A robot's forearm needs a hollow link, 281 mm long between its end faces, from the roll joint to the wrist. Both ends are centred on one axis. The rear neighbour has a Ø134 rim, a Ø83.95 spigot 3 mm high, six M6 threads on Ø117 from 30°, and a Ø5 dowel 56 mm off the axis. The front neighbour is about Ø104, with a Ø61.95 spigot 3 mm high, four M8 threads on Ø86 from 45°, and a Ø5 dowel 42 mm off the axis on the same side. Screws can only be put in from the link's own side. Five cables run through it, with a gland 34 mm across at the front. Bending may reach 610 N m. Every kilogram loads the elbow, and the robot is hosed down. 300 a year.

Weight counts here, and the link is hollow with a waist, so I cast it in A356. At 300 a year a sand mould with one core is cheap enough, and only the ends and screw recesses are machined.

The outside falls from Ø134 to a waist of Ø85 and grows again to Ø104, following the two joints. The core leaves walls of about 7.5 mm just behind the waist, and a Ø54 way at the front for the gland.

The screws stand in milled recesses: six at the rear, over an 18 mm flange, and four at the front, over 12 mm. The front ones are 53 mm long, so a 30 mm screw can be laid in sideways and turned with an angled key. Under them the wall is thinnest, about 6.5 mm. Counting only a Ø69 by Ø56 tube there, 610 N m gives about 33 MPa.

Pilots of Ø84 and Ø62, 4 mm deep, centre the ends. Paint protects the outside. The end faces stay bare and are bolted up with flange sealant, because two plain faces alone would let hose water in to the cables.

The part in CadQuery (millimetres):

```python
"""Forearm neck. Its axis is x: the rear face lies at x = 229 and the front face at x = 510. Angles run from y toward z."""

import math
import cadquery as cq

LEAD_IN = 0.6  # chamfer of seats and spigots
CLEARANCE = {3: 3.4, 4: 4.5, 5: 5.5, 6: 6.6, 8: 9, 10: 11}

ROOT_R = 67
NECK_FROM = 229
NECK_TO = 510
NECK_CURVE = [(252, ROOT_R), (280, 61), (310, 52), (345, 46.5), (390, 43.5), (440, 42.5), (475, 45.5), (498, 51)]
NECK_END_R, NECK_BORES, NECK_PILOTS = 52, (72, 54), (84, 62)  # outer radius of the front end; diameters of the bores and pilots, rear and front
PILOT_DEPTH = 4
ROOT_RECESS, END_RECESS = (247, 335, 44, 52), (445, 498, 34, 34.5)  # x from, x to, width, floor radius
ROOT_SCREWS, END_SCREWS = (117, 6, 30), (86, 4, 45)  # pitch circle diameter, count, first angle
ROOT_DOWEL, END_DOWEL = (56, 0), (42, 0)


def neck_skin():
    return (
        cq.Workplane("XY")
        .moveTo(NECK_FROM, 0)
        .lineTo(NECK_FROM, ROOT_R)
        .lineTo(*NECK_CURVE[0])
        .spline(NECK_CURVE[1:], tangents=[(1, 0), (1, 0.25)], includeCurrent=True)
        .lineTo(NECK_TO - 6, NECK_END_R)
        .lineTo(NECK_TO, NECK_END_R)
        .lineTo(NECK_TO, 0)
        .close()
        .revolve(360, (0, 0, 0), (1, 0, 0))
    )


def neck_core():
    """The way of the wrist's cables, with the adapter pilot at the rear and the fork pilot at the front."""
    root, end = (d / 2 for d in NECK_BORES)
    root_pilot, end_pilot = (d / 2 for d in NECK_PILOTS)
    x0, x1 = NECK_FROM + PILOT_DEPTH, NECK_TO - PILOT_DEPTH
    # x, radius, fillet
    bore = [(x0, root, 0), (238, root, 6), (252, 44, 10), (305, 43, 60), (350, 38, 200), (410, 35, 60), (450, end, 60), (x1, end, 0)]

    profile = (
        cq.Workplane("XY")
        .moveTo(NECK_FROM, 0)
        .lineTo(NECK_FROM, root_pilot + LEAD_IN)
        .lineTo(NECK_FROM + LEAD_IN, root_pilot)
        .lineTo(x0, root_pilot)
        .lineTo(x0, root)
    )
    for before, (x, y, r), after in zip(bore, bore[1:], bore[2:]):
        here = cq.Vector(x, y)
        a, b = ((cq.Vector(*p[:2]) - here).normalized() for p in (before, after))
        half = a.getAngle(b) / 2
        start = here + a * (r / math.tan(half))
        middle = here + (a + b).normalized() * (r / math.sin(half) - r)
        stop = here + b * (r / math.tan(half))
        profile = profile.lineTo(start.x, start.y).threePointArc((middle.x, middle.y), (stop.x, stop.y))
    return (
        profile.lineTo(x1, end)
        .lineTo(x1, end_pilot)
        .lineTo(NECK_TO - LEAD_IN, end_pilot)
        .lineTo(NECK_TO, end_pilot + LEAD_IN)
        .lineTo(NECK_TO, 0)
        .close()
        .revolve(360, (0, 0, 0), (1, 0, 0))
    )


neck = neck_skin().cut(neck_core())

# screw recesses
for (x0, x1, width, floor), (pcd, count, first) in ((ROOT_RECESS, ROOT_SCREWS), (END_RECESS, END_SCREWS)):
    pocket = (
        cq.Workplane("XY")
        .box(x1 - x0, width, ROOT_R + 1 - floor, centered=(False, True, False))
        .edges("|Z")
        .fillet(9)
        .translate((x0, 0, floor))
    )
    for k in range(count):
        neck = neck.cut(pocket.rotate((0, 0, 0), (1, 0, 0), first + 360 * k / count - 90))

# screw and dowel holes, drilled from the rear face and from the front face
for x, way, (pcd, count, first), d, depth, dowel, dowel_depth in (
    (NECK_FROM, 1, ROOT_SCREWS, CLEARANCE[6], ROOT_RECESS[0] + 1 - NECK_FROM, ROOT_DOWEL, 8),
    (NECK_TO, -1, END_SCREWS, CLEARANCE[8], NECK_TO - END_RECESS[1] + 1, END_DOWEL, 7),
):
    face = cq.Workplane("YZ", origin=(x, 0, 0))
    screws = face.polarArray(pcd / 2, first, 360, count).circle(d / 2).extrude(way * depth)
    neck = neck.cut(screws)
    pin = cq.Workplane("YZ", origin=(x, 0, 0)).center(*dowel).circle(5 / 2).extrude(way * dowel_depth)
    neck = neck.cut(pin)

result = neck
```
